- Half of a toy robot's left forearm, on the side towards the body. Screws may show on this side only.
- Datum: elbow axis and the seam, which is the forearm's mid-plane.
- Outer half: 4.4 mm posts reach 1 mm past the seam, at 5.5 mm behind and 10.4 below the axis, and at 8.6 behind and 24.2 below. A 4.35 mm pivot on the elbow axis reaches 3.4 past. All take 2.2 × 6.5 mm tapping screws.
- Elbow: a 4.8 mm knuckle with a rubber ring, which needs a face 2.4 mm from the seam. The knuckle is 10.4 mm across, and its 8 mm neck leans from 8° to 98° forward of the forearm as the arm bends.
- Hand: 5.4 mm peg, 10 mm behind the axis, leaving the forearm 33.6 below. Its 8.6 mm head starts 3.75 above that end, over a 1.15 mm ring. A lug 5.4 wide and 7 long points outward, and must stop at ±90°.
- Stop torque 0.45 N·m; pull 67 N.
- Volume: 60,000.

Since screws may show here, this half gets the sleeves and the outer half the threads. At each post a 7 mm sleeve holds a 4.6 mm socket, 1 mm deep, and a well for the screw's head. The elbow has the same socket, sunk into a cheek 2.4 mm from the seam. The pivot bottoms in it, so tightening the screw squeezes the rubber ring by a set amount and no further.

The cuff's floor is 2.6 mm thick, which leaves 1.15 mm for the wrist's ring under the peg's head. Half of a 5.6 mm bore guides the peg.

Two blocks, 5.9 mm to either side of the wrist's axis, stop the hand. Their faces stand 2.7 mm from the seam, half the lug's width, so the lug lies flat on them at 90°. There 0.45 N·m makes 76 N.

Walls are 1.5 mm of ABS, with draft square to the seam. Left solid between its well and the hollow below, the elbow would be 4.9 mm thick, over three times the wall, and would sink. So the cheek has a slot there, from 4.2 to 5.5 mm off the elbow axis and 8 mm deep, running from 1 mm in front of the axis to about 60° behind. That leaves walls of 1.9 and 1.7 mm, and stays outside the rubber ring. The slot's ends lean inward by 8°, to keep its floor clear of the forearm's rounded front. Beyond the floor, about 3 mm is left at the slot's inner edge and 2 mm at its outer edge, where the elbow's end is rounded. Round the rest of the well, about 3 mm stays between it and the elbow's round outside, twice the wall. Only 1.1 mm lies outside the ring there, too little for a slot, so that face may still sink a little: look at it on the first mouldings.

CAD program (CadQuery, mm):

```python
"""Left forearm inner."""

import math
import cadquery as cq

LIMB_WALL = 1.5
DRAFT = 0.7
PLAY = 0.3  # between shells that move
RUN = 0.2  # on the diameter of a moulded pivot
PAST = 1.5  # a shell's room is drawn this far past its seam
CLEAR_D = 2.4
WELL_D = 4.6
BOSS_D = 7
NEST = 1  # a post enters the boss opposite, and locates the halves
SEAT = 2.5  # from the seam to the screw's head
SQUEEZED = 1.15
FOREARM = 33.6  # elbow to cuff
WRIST_Y = 10  # the wrist's axis passes behind the elbow's
FOREARM_ROWS = [(-32, -2.2, 22.2, -11.9, 11.9, 2.2), (-26, -4.4, 23, -13.6, 13.6, 3), (-18, -5.6, 21.6, -14.2, 14.2, 3.4), (-10, -4.8, 17.4, -13.4, 13.4, 3.8),
                (-4, -3.4, 11.6, -12.4, 12.4, 4), (0, -1, 5, -11.4, 11.4, 4)]
ELBOW_D, ELBOW_W, KNUCKLE_W = 10.6, 27.2, 4.8
FOREARM_POSTS = [(5.5, -10.4), (8.6, -24.2)]
FOREARM_PANEL = [(9, -31), (11.8, -19), (9.8, -5.4)]
PANEL_R = 30
CUFF_D, CUFF_END_D, WRIST_D = 26.2, 21.6, 5.4


def slope(degrees):
    return math.tan(math.radians(degrees))


def both_sides(half):
    """The points of a half outline, and their mirror image."""
    return [*half, *[(-x, y) for x, y in reversed(half)]]


def outline(points, rounded):
    """The sketch of a polygon, with some of its corners rounded: {corner: radius}."""
    sketch = cq.Sketch().polygon([*points, points[0]])
    for (x, y), radius in rounded.items():
        sketch = sketch.vertices(cq.selectors.NearestToPointSelector((x, y, 0))).fillet(radius).reset()
    return sketch


def prism(at, width, height, start, end, draft):
    """A rectangular block along x, centred on (y, z); with draft it narrows toward its end."""
    less = 2 * abs(end - start) * slope(draft)
    return (
        cq.Workplane("YZ", origin=(start, *at))
        .rect(width, height)
        .workplane(offset=end - start)
        .rect(width - less, height - less)
        .loft(ruled=True)
    )


def turned(points, at, start):
    """A turned shape from (radius, depth) points, its depth running toward -x."""
    return (
        cq.Workplane("XZ", origin=(start, *at))
        .polyline([(-depth, radius) for radius, depth in points])
        .close()
        .revolve(360, (0, 0, 0), (1, 0, 0))
    )


def rod(d, at, start, end, draft=0.0):
    """A round pin or hole toward -x, d across at its start."""
    length = start - end
    return turned([(0, 0), (d / 2, 0), (d / 2 - length * slope(draft), length), (0, length)], at, start)


def boss(at):
    """The sleeve in the half from which a screw goes in."""
    return rod(BOSS_D, at, 0, -40, -DRAFT)


def well(at, seam=0.0):
    """Through a boss: the nest of the post opposite, the screw's hole, and the well for its head."""
    r, hole = WELL_D / 2, CLEAR_D / 2
    return turned([(0, 0), (r + 0.3, 0), (r, 0.3), (r, NEST), (hole, NEST), (hole, SEAT), (r, SEAT), (r + 40 * slope(DRAFT), 42), (0, 42)], at, seam)


def half_section(height, u0, u1, seam, crown, power, lean):
    """Half an outline from u0 to u1 along the seam, bulging to crown. Power 2 is an ellipse, 6 nearly square."""
    middle, half, high = (u0 + u1) / 2, (u1 - u0) / 2, crown - seam
    lean = min(lean * abs(high), 0.6 * half)
    turns = [k * math.pi / 200 for k in range(201)]
    rise = [abs(math.sin(t)) ** (2 / power) if 0 < k < 200 else 0 for k, t in enumerate(turns)]
    fine = [cq.Vector(seam + high * r, middle + (half - lean * r) * math.copysign(abs(math.cos(t)) ** (2 / power), math.cos(t)), height) for t, r in zip(turns, rise)]
    run = [0]
    for a, b in zip(fine, fine[1:]):
        run.append(run[-1] + (b - a).Length)
    count = 24
    points = [fine[0]]
    for k in range(1, count):
        s = run[-1] * k / count
        i = sum(r <= s for r in run) - 1
        points.append(fine[i] + (fine[i + 1] - fine[i]) * ((s - run[i]) / (run[i + 1] - run[i])))
    points.append(fine[-1])
    ways = [cq.Vector(way * high, -lean, 0).normalized() * (run[-1] / count) for way in (1, -1)]
    curve = cq.Edge.makeSpline(points, tangents=ways, parameters=[float(k) for k in range(count + 1)], scale=False)
    return cq.Wire.assembleEdges([curve, cq.Edge.makeLine(fine[-1], fine[0])])


def even(rows, count=16):
    """Rows at even steps, on curves that pass through the given ones and never overshoot them."""
    steps = [math.hypot(b[0] - a[0], max(abs(v - u) for u, v in zip(a[1:4], b[1:4]))) for a, b in zip(rows, rows[1:])]
    rates = [[(v - u) / h for u, v in zip(a, b)] for a, b, h in zip(rows, rows[1:], steps)]
    slopes = [rates[0], *([2 * p * q / (p + q) if p * q > 0 else 0 for p, q in zip(a, b)] for a, b in zip(rates, rates[1:])), rates[-1]]
    out = []
    for i in range(count):
        s, k = i * sum(steps) / (count - 1), 0
        while k < len(steps) - 1 and s > steps[k]:
            s, k = s - steps[k], k + 1
        t, h = s / steps[k], steps[k]
        out.append([(1 + 2 * t) * (1 - t) ** 2 * a + t * (1 - t) ** 2 * h * p + t * t * (3 - 2 * t) * b + t * t * (t - 1) * h * q
                    for a, b, p, q in zip(rows[k], rows[k + 1], slopes[k], slopes[k + 1])])
    return out


def skin(inset=0.0):
    """The half of the lofted body on the -x side of its seam. With an inset it is the room inside, and reaches past the seam."""
    rows = even([(r[0], r[1], r[2], abs(r[3]), r[5]) for r in FOREARM_ROWS])
    seam = PAST if inset > 0 else 0
    sections = []
    for k, (height, u0, u1, crown, power) in enumerate(rows):
        a, b = rows[max(k - 1, 0)], rows[min(k + 1, len(rows) - 1)]
        grows = [sign * (b[i] - a[i]) / (b[0] - a[0]) for i, sign in ((1, -1), (2, 1), (3, 1))]
        mean = sum(grows) / 3
        lift = inset * mean / math.hypot(1, mean)
        less = [inset * min(math.hypot(1, g) - g * mean / math.hypot(1, mean), 1.5) for g in grows]
        lean = slope(2) * min(math.hypot(1, grows[1]), 3)
        sections.append(half_section(height + lift, u0 + less[0], u1 - less[1], seam, -max(crown - less[2], 0.3), power, lean))
    return cq.Workplane(obj=cq.Solid.makeLoft(sections))


def trim(end, inset=0.0):
    """A drafted prism from the seam outward, which gives a skin its flat faces."""
    start = 2 * PAST if inset > 0 else 0
    return prism((0, (end - 0.6) / 2), 70 - 2 * inset, -end - 0.6 - 2 * inset, start, -20, DRAFT)


CUFF_FLOOR = 2.6
CHEEK_X = -KNUCKLE_W / 2  # the friction ring presses the knuckle toward the outer cheek


def forearm_form():
    panel = (
        cq.Workplane("XZ", origin=(0, 4, 0))
        .polyline(both_sides(FOREARM_PANEL))
        .close()
        .extrude(24)
        .edges("<X or >X")
        .fillet(PANEL_R)
    )
    cuff_outline = outline(
        [(0, -0.3), (CUFF_END_D / 2 - 0.3, -0.3), (CUFF_D / 2, 2.2), (CUFF_D / 2, 3.2), (CUFF_D / 2 - 2, 4.4), (0, 4.4)],
        {(CUFF_D / 2, 2.2): 0.6, (CUFF_D / 2, 3.2): 0.5},
    )
    cuff = (
        cq.Workplane("XZ", origin=(0, WRIST_Y, -FOREARM))
        .placeSketch(cuff_outline)
        .revolve(360, (0, 0, 0), (0, 1, 0))
    )
    r, end = ELBOW_D / 2, -ELBOW_W / 2
    elbow_outline = outline(
        [(0, 0), (0, r), (end, r - 0.15), (end, 2.6), (end + 0.4, 2.4), (end + 0.4, 0)],
        {(end, r - 0.15): 1.4},
    )
    elbow = cq.Workplane("XZ").placeSketch(elbow_outline).revolve(360, (0, 0, 0), (1, 0, 0))
    return skin().union(skin(-0.5).intersect(panel)).union(cuff).intersect(trim(-FOREARM)).union(elbow)


def forearm_room(inset):
    """The room inside the forearm, clear of the elbow."""
    return (
        skin(inset)
        .intersect(trim(-FOREARM + CUFF_FLOOR - LIMB_WALL, inset))
        .cut(rod(ELBOW_D + 2 * PLAY + 2 * inset, (0, 0), 5, -20, -DRAFT))
    )


def forearm_openings():
    """Room for the elbow's knuckle, and the wrist's bearing."""
    return [
        rod(ELBOW_D + 2 * PLAY, (0, 0), 1, CHEEK_X),
        cq.Workplane("XY").box(1 - CHEEK_X, 18, 13.9, centered=False).translate((CHEEK_X, -9, -4.9)),
        cq.Workplane("XY", origin=(0, WRIST_Y, -FOREARM - 20)).circle((WRIST_D + RUN) / 2).extrude(20 + CUFF_FLOOR + 1),
    ]


WRIST_LUG_W = 5.4
WRIST_HEAD_T = 1.8
WRIST_RING_Z = CUFF_FLOOR
SLOT_R, SLOT_DEPTH = (4.2, 5.5), 8  # outside the elbow's friction ring, and within the knuckle's room


def cheek_slot():
    """It cores the cheek between the elbow's well and the hollow below, which would sink if solid."""
    start, end = CHEEK_X, CHEEK_X - SLOT_DEPTH
    ring = rod(2 * SLOT_R[1], (0, 0), start, end, DRAFT).cut(rod(2 * SLOT_R[0], (0, 0), start, end, -DRAFT))
    return ring.intersect(prism((4, -7.3), 10, 10, start, end, 8))  # its ends lean clear of the forearm's rounded front


def make_left_forearm_inner():
    top = -FOREARM + WRIST_RING_Z + SQUEEZED + WRIST_HEAD_T
    stops = [prism((WRIST_Y + s * 5.9, top - 2), 2, 4, -WRIST_LUG_W / 2, -15, -DRAFT) for s in (1, -1)]  # for the wrist
    arm = forearm_form().cut(forearm_room(LIMB_WALL))

    # posts and stops, trimmed where they run into the shell's wall
    room = forearm_room(LIMB_WALL / 2)
    for feature in [*stops, *[boss(at) for at in FOREARM_POSTS]]:
        arm = arm.union(room.intersect(feature))

    for opening in [*forearm_openings(), well((0, 0), CHEEK_X), *[well(at) for at in FOREARM_POSTS]]:
        arm = arm.cut(opening)
    return arm.cut(cheek_slot())


result = make_left_forearm_inner()
```
